Last gear in the drive of a cleaning robot's wheel: it takes the torque from an acetal pinion to the wheel's axle. Heights z are from the back of the gear case.

- Pinion: 11 teeth, module 0.6, 20 degrees, profile shift +0.4, from z = 8.2 to 12.4 mm, with its axis 15 mm from the axle. A reduction of about 3.5 is wanted.
- Axle: 4 mm steel, pushed in from the cover's side, with a hexagon 6 mm across flats from z = 10.2 to 12.2 mm.
- Below: a bush ends at z = 8.0 mm and takes side thrust. Another gear, of 10.6 mm radius on the pinion's axis, reaches up to z = 8.2 mm.
- Above: the cover, at z = 12.6 mm. Case wall: 12.8 mm from the axle.
- Torque: 0.25 N m peak, at 100 rpm, greased.
- 60,000 a year.

With module 0.6, a centre distance of 15 mm takes 50 teeth in all, so this gear has 39 and reduces 3.55 to 1. A shift of -0.4 balances the pinion's +0.4. At peak torque the teeth carry 0.25 / 0.0117 = 21 N over a face of 3.7 mm. PA6 is tough enough for that and runs well against acetal.

The toothed rim starts at z = 8.6 mm, 0.4 mm above the neighbouring gear. A small boss, 6.4 mm across, reaches down to 8.2 mm and meets the bush after 0.2 mm of play, so the rim cannot drift into that gear.

Torque goes through a hexagonal socket 2.1 mm deep, not through friction. The 3.98 mm bore below it only grips and centres the axle. A ring-shaped recess leaves a 1.8 mm web, which keeps the thick middle from sinking and pulling the teeth out of round.

The model, in CadQuery:

```python
"""Axle gear."""

import math
import cadquery as cq


def cos(degrees):
    return math.cos(math.radians(degrees))


AXLE_D = 4
AXLE_HEX = 6
SHIFT = 0.4
BACKLASH = 0.1
STAGES = [(0.4, 49), (0.5, 41), (0.6, 39)]  # module, teeth of the wheel
GEAR_Z = [(2.1, 4.8), (5.2, 8.2), (8.6, 12.3)]


def level(z):
    return cq.Workplane("XY", origin=(0, 0, z))


def turned(points):
    """Revolves a section of (radius, z) about z."""
    return cq.Workplane("XZ").polyline(points).close().revolve(360, (0, 0, 0), (0, 1, 0))


def teeth(plane, module, count, shift, thin):
    """Involute teeth, 20 degrees; one points along +x."""
    pitch = module * count / 2
    base, root, tip = pitch * cos(20), pitch - module * (1.25 - shift), pitch + module * min(1 + shift, 1.25)
    foot = base if base - root > 0.12 else root

    def involute(r):
        return math.tan(math.acos(base / r)) - math.acos(base / r)

    def half(r):
        thickness = module * (math.pi / 2 + 2 * shift * math.tan(math.radians(20))) - thin
        return thickness / (2 * pitch) + involute(pitch) - involute(max(r, base))

    def at(r, way, k):
        angle = way * half(r) + 2 * math.pi * k / count
        return (r * math.cos(angle), r * math.sin(angle))

    middle = (foot + tip) / 2
    outline = plane.moveTo(*at(root, -1, 0))
    for k in range(count):
        if k > 0:
            outline = outline.lineTo(*at(root, -1, k))
        if foot > root:
            outline = outline.lineTo(*at(foot, -1, k))
        outline = (
            outline.threePointArc(at(middle, -1, k), at(tip, -1, k))
            .lineTo(*at(tip, 1, k))
            .threePointArc(at(middle, 1, k), at(foot, 1, k))
        )
        if foot > root:
            outline = outline.lineTo(*at(root, 1, k))
    return outline.close()


z0, z1 = GEAR_Z[2]
hex_floor = z1 - 2.1
bottom = z0 - 0.4
bore_r = (AXLE_D - 0.02) / 2

gear = teeth(level(z0), *STAGES[2], -SHIFT, BACKLASH - 0.02).extrude(z1 - z0)
gear = gear.cut(turned([(5.2, z1), (5.4, z0 + 1.8), (9, z0 + 1.8), (9.2, z1)]))
gear = gear.union(level(bottom).circle(6.4 / 2).extrude(z0 - bottom))
gear = gear.cut(level(hex_floor).polygon(6, (AXLE_HEX + 0.05) / cos(30)).extrude(z1 - hex_floor))

# Straight bore, with a lead-in at the floor of the hexagon
gear = gear.cut(
    turned([(0, hex_floor), (bore_r + 0.3, hex_floor), (bore_r, hex_floor - 0.3), (bore_r, bottom), (0, bottom)])
)

result = gear
```
